We need the backbone of a 940 mm squeegee that trails behind a scrubber.

Datum: x from the centreline, y rearward from the swing pivot, z from the floor. Two 4 mm aluminium flanges hang below, with their top edges at z 72. The front one's front face follows a 2,200 radius that crosses the middle at y 338. The rear one's rear face follows 1,250 and crosses at 388. A rubber blade lies on each of these faces.

Above sits a 38 mm hose spigot with a 34 bore, at y 363. The mount clamps on top within 122 of the centreline, with M6 knobs at x ±100, y 360, in slots that open to the rear, so that a snag pulls the squeegee off rearward. Casters with M8 stems stand at x ±200, y 418; guard wheels on M8 screws at x ±435, y 272, with their middles at z 88.5.

A guard wheel may hit a wall with 300 N. Staff lift the squeegee off by hand, so keep it light. Yearly: 400.

Everything here meets in one plane, so a flat plate will do, laser-cut from 4 mm 5052 aluminium: light, and weldable to the flanges and spigot. It is powder coated afterwards.

The outline follows the two flange curves, 4 outside each, so the plate also covers most of the blades' 5 mm tops. That makes a crescent 58 wide in the middle and about 17 at the tips. Rounded lugs reach out to the casters and guard wheels; a full rectangle would only add weight.

A knock on a guard wheel bends the plate in its own plane, where it is stiff. At the edge of the mount, 313 from the wheel, the crescent is 55 wide: 300 × 313 / 2053 = 46 MPa. The wheel's middle also stands 14.5 above the plate's, which bends the 30 wide lug flat: 300 × 14.5 / 80 = 54 MPa, or 57 with the direct push. Softened by the flange's weld, 5052 yields from about 65, so the plate holds, but with little to spare at these lugs.

The suction hole is 34, equal to the spigot's bore, so there is no step to catch dirt. The knobs get seats for clinch nuts, because 4 mm of aluminium thread would wear out. Casters and guard wheels have plain 9 mm holes.

The model, in OpenSCAD:

```openscad
// Squeegee top.

$fn = 96;

squeegee_x = 470;
squeegee_z = 72;
squeegee_t = 4;
lip_y = 338;
lip_r = 2200;
wipe_y = 388;
wipe_r = 1250;
spigot_y = 363;  // the flanges all but meet at their ends
caster_at = [200, 418];
guard_at = [435, 272];
clearance_m8 = 9;
clinch_m6 = 8.75;  // hole
arc_fn = 1440;

// An upright slot, width across and length overall.
module slot(width, length) {
    hull()
        for (s = [1, -1])
            translate([0, s * (length - width) / 2])
                circle(d = width);
}

module crescent() {
    intersection() {
        difference() {
            translate([0, wipe_y - wipe_r])
                circle(r = wipe_r + 4, $fn = arc_fn);
            translate([0, lip_y - lip_r])
                circle(r = lip_r - 4, $fn = arc_fn);
        }
        translate([-squeegee_x, 200])
            square([2 * squeegee_x, 300]);
    }
}

translate([0, 0, squeegee_z])
    linear_extrude(squeegee_t)
        difference() {
            union() {
                crescent();
                for (s = [1, -1]) {
                    translate([s * caster_at[0], caster_at[1] - 23])
                        slot(44, 90);
                    translate([s * guard_at[0], guard_at[1] + 10])
                        slot(30, 50);
                }
            }
            translate([0, spigot_y])
                circle(d = 34);
            for (s = [1, -1]) {
                // caster screws
                translate([s * caster_at[0], caster_at[1]])
                    circle(d = clearance_m8);
                // clinch nuts for the knob screws
                translate([s * 100, spigot_y - 3])
                    circle(d = clinch_m6);
                // guard screws
                translate([s * guard_at[0], guard_at[1]])
                    circle(d = clearance_m8);
            }
        }
```
